This part covers one end of a servo motor's stator stack and shapes the coil heads. The same part serves both ends: 40,000 a year. Heights are from the stack's face, radii from the axis.

- Twelve teeth at 30° pitch, 5.8 mm wide, from 20.6 to 34 mm; stator bore 38 mm
- Coil heads 4 mm high, needle wound under tension
- Film liners stand 3 mm out of the slots, along the teeth
- Holes in the stack, 2.2 mm, on a 36.2 mm radius at ±60° from a tooth
- 24 press-in pins, 1 mm, in pairs 35.5 mm out along each tooth and 2.5 mm to either side; their tips reach 11.7 mm
- A circuit board rests at 9.5 mm with 1.6 mm holes on a 36.3 mm radius at 45, 135, 255 and 315°
- Housing bore 76 mm; winding at 143 °C, then potted in epoxy

The wire pulls on this part while it winds and later heats it to 143 °C, so it is PPS-GF40, injection moulded and parted at the face on the stack.

Each tooth gets a saddle 3.5 mm high, taller than the liner's 3 mm, with 1 mm rounded edges for the wire. It is 5.7 mm wide, just inside the tooth, so the liner runs straight past. Lips at the bore and a twelve-sided rim outside stand 7.5 mm high: saddle plus coil head. The rim's wall is 1.3 mm at the top.

Terminal bosses of 3 mm join the rim, with holes 3.5 mm deep. Four standoffs carry the board, and their uneven angles let it fit one way only. Their tips reach 12.3 mm, so they guide the board before the terminals enter. Two tapered pegs locate the part on the stack. The 75 mm base clears the housing by 0.5 mm a side. The standoffs' feet overhang its edge by 0.2 mm, so they clear by only 0.3 mm.

The model, in CadQuery:

```python
"""End insulator. A star of saddles for the coils between a rim and twelve lips, with bosses for the terminals, four standoffs for the board and two pegs for the stack."""

import math
import cadquery as cq

TEETH = 12
STATOR_BORE = 38
TOOTH_W = 5.8
TIP_AT = 20.6
YOKE_AT = 34
PEG_AT, PEG_ANGLES, PEG_HOLE, PEG_L = 36.2, (-60, 60), 2.2, 2.5
INSULATOR_D, INSULATOR_T, INSULATOR_WALL, INSULATOR_H, SADDLE_H, INSULATOR_LIP = 75, 2.5, 1.3, 7.5, 3.5, 7.4
STANDOFF_AT, STANDOFF_H, STANDOFF_ANGLES = 36.3, 9.5, (45, 135, 255, 315)  # uneven, so that the board fits one way
GUIDE_D = 1.4
GUIDE_L = 2.8
TERMINAL_AT = 35.5
TERMINAL_PITCH = 5
TERMINAL_D = 1
TERMINAL_IN = 3.5
TERMINAL_BOSS = 3
TOOTH_ANGLE = 360 / TEETH


def tan(degrees):
    return math.tan(math.radians(degrees))


def polar(radius, degrees):
    return radius * math.cos(math.radians(degrees)), radius * math.sin(math.radians(degrees))


def cones(points, z, bottom, top, height):
    """Upright cones at points (x, y), standing on height z."""
    cone = cq.Solid.makeCone(bottom, top, height)
    return cq.Workplane(origin=(0, 0, z)).pushPoints(points).eachpoint(cone)


PEGS = [polar(PEG_AT, angle) for angle in PEG_ANGLES]
STANDOFFS = [polar(STANDOFF_AT, angle) for angle in STANDOFF_ANGLES]
COIL_ENDS = [(TERMINAL_AT, side * TERMINAL_PITCH / 2) for side in (1, -1)]  # start and finish
TERMINALS = [
    [(cq.Location((0, 0, 0), (0, 0, 1), k * TOOTH_ANGLE) * cq.Location((x, y, 0))).toTuple()[0][:2] for x, y in COIL_ENDS]
    for k in range(TEETH)
]

play = 0.05
lip_in, lip_out, saddle = STATOR_BORE / 2 + 0.3, TIP_AT - play, TOOTH_W / 2 - play
rim = (YOKE_AT + play) / math.cos(math.radians(TOOTH_ANGLE / 2))
terminals = [terminal for pair in TERMINALS for terminal in pair]

lip = (
    cq.Workplane(origin=((lip_in + lip_out) / 2, 0, 0))
    .placeSketch(cq.Sketch().rect(lip_out - lip_in, INSULATOR_LIP).vertices().fillet(0.4))
    .extrude(INSULATOR_H, taper=1)
)
tooth = (
    cq.Workplane("YZ", origin=(TIP_AT - 0.5, 0, 0))
    .polyline([(-saddle, 0), (saddle, 0), (saddle - 0.05, SADDLE_H), (0.05 - saddle, SADDLE_H)])
    .close()
    .extrude(YOKE_AT - TIP_AT + 1)
    .edges("|X")
    .edges(">Z")
    .fillet(1)
    .union(lip)
)

wall = (
    cq.Workplane()
    .transformed(rotate=(0, 0, TOOTH_ANGLE / 2))
    .polygon(TEETH, 2 * (rim + INSULATOR_WALL + 0.3))
    .extrude(INSULATOR_H, taper=1)
)
opening = (
    cq.Workplane(origin=(0, 0, STANDOFF_H))
    .transformed(rotate=(0, 0, TOOTH_ANGLE / 2))
    .polygon(TEETH, 2 * (rim + STANDOFF_H * tan(1)))
    .extrude(-STANDOFF_H, taper=1)
)
insulator = (
    cones([(0, 0)], 0, INSULATOR_D / 2, INSULATOR_D / 2 - 0.05, INSULATOR_T)
    .union(wall)
    .union(cones(terminals, 0, TERMINAL_BOSS / 2, TERMINAL_BOSS / 2 - 0.1, INSULATOR_H))
    .union(cones(STANDOFFS, 0, 1.4, 1.25, STANDOFF_H))
    .cut(opening)
)
for k in range(TEETH):
    insulator = insulator.union(tooth.rotate((0, 0, 0), (0, 0, 1), k * TOOTH_ANGLE))

terminal_holes = (
    cq.Workplane(origin=(0, 0, INSULATOR_H)).pushPoints(terminals).circle(TERMINAL_D / 2).extrude(-TERMINAL_IN)
)
result = (
    insulator
    .union(cones(STANDOFFS, STANDOFF_H, GUIDE_D / 2, GUIDE_D / 2 - 0.25, GUIDE_L))
    .cut(terminal_holes)
    .union(cones(PEGS, -PEG_L, PEG_HOLE / 2 - 0.2, PEG_HOLE / 2 - 0.05, PEG_L))
)
```
